On a press transfer's carriage, cables arrive on a shelf in one energy chain and leave upward in another. This frame carries the second chain's channel above the shelf and lets the lines through.

Datum: the shelf's top on the carriage's centre line (y = 0); x = 0 at the crossbeam's face, positive over the beam.

- Shelf: from x = −100 to 247.
- First chain: ends at y = 155 or −155, 50 mm high. Its flat tongue goes on along the shelf to y = 123 or −123, between x = 68 and 182. Its lines come in between x = 43 and 183.
- Channel: its foot stands 180 mm above the shelf, on two M6 screws at x = −10, y = ±95. The lines rise through it between x = −26 and 16, y = ±55.
- A stiffening portal is welded into each end along x.
- Load: 10 kg on top, shaken sideways at 7.5 m/s².
- 24 a year.

An upside-down U of 4 mm sheet gives a flat top for the channel and two walls to weld to the shelf. It is 300 mm wide, which leaves 5 mm to the chain's end on either side, and 288 mm long.

Each wall has an opening from x = −13 to 185, 135 mm high, so the lines pass with 2 mm to spare at the outermost one. Both walls are open, so one piece serves carriages fed from either side. What remains is a 45 mm leg at each corner and a 45 mm band along the top. The sideways shake is only 10 × 7.5 = 75 N.

The top has a port of 42 × 110 mm under the channel, two 6.6 mm holes for its screws, and a second opening of 105 × 210 mm.

S235 is laser-cut with all its openings and bent twice.

The part in CadQuery (millimetres):

```python
"""Bridge."""

import cadquery as cq

CLEAR = {5: 5.5, 6: 6.6, 8: 9, 10: 11, 12: 13.5}
STRIP = 4
BEND_R = 4
BRIDGE_X, BRIDGE_HALF, BRIDGE_H, BRIDGE_LEG = (-58, 230), 150, 180, 45
CHANNEL_X = (-320, 26)
CHANNEL_SCREWS, CHANNEL_PORT = [(36, -95), (36, 95)], (10, 52, -55, 55)


def rect(u0, u1, v0, v1, radius):
    """A rectangle with rounded corners, given by its limits."""
    return (
        cq.Sketch()
        .push([((u0 + u1) / 2, (v0 + v1) / 2)])
        .rect(u1 - u0, v1 - v0)
        .reset()
        .vertices()
        .fillet(radius)
    )


def block(half, height, radius):
    """A block over the length of the bridge with its upper long edges rounded."""
    return (
        cq.Workplane("XY", origin=(BRIDGE_X[0], 0, 0))
        .box(BRIDGE_X[1] - BRIDGE_X[0], 2 * half, height, centered=(False, True, False))
        .edges("|X and >Z")
        .fillet(radius)
    )


# The bent sheet
part = block(BRIDGE_HALF, BRIDGE_H, BEND_R + STRIP).cut(
    block(BRIDGE_HALF - STRIP, BRIDGE_H - STRIP, BEND_R)
)

# The opening between the legs
part = part.cut(
    cq.Workplane("XZ")
    .placeSketch(rect(BRIDGE_X[0] + BRIDGE_LEG, BRIDGE_X[1] - BRIDGE_LEG, -10, BRIDGE_H - BRIDGE_LEG, 6))
    .extrude(BRIDGE_HALF, both=True)
)

# The channel port, the top window and the channel screws
x0, x1, y0, y1 = CHANNEL_PORT
window_half = BRIDGE_HALF - BRIDGE_LEG
result = (
    part.faces(">Z")
    .workplane(origin=(0, 0, BRIDGE_H))
    .placeSketch(
        rect(CHANNEL_X[1] - x1, CHANNEL_X[1] - x0, y0, y1, 8),
        rect(80, BRIDGE_X[1] - BRIDGE_LEG, -window_half, window_half, 6),
    )
    .cutBlind(-STRIP)
    .faces(">Z")
    .workplane(origin=(0, 0, BRIDGE_H))
    .pushPoints([(CHANNEL_X[1] - x, y) for x, y in CHANNEL_SCREWS])
    .hole(CLEAR[6], STRIP)
)
```
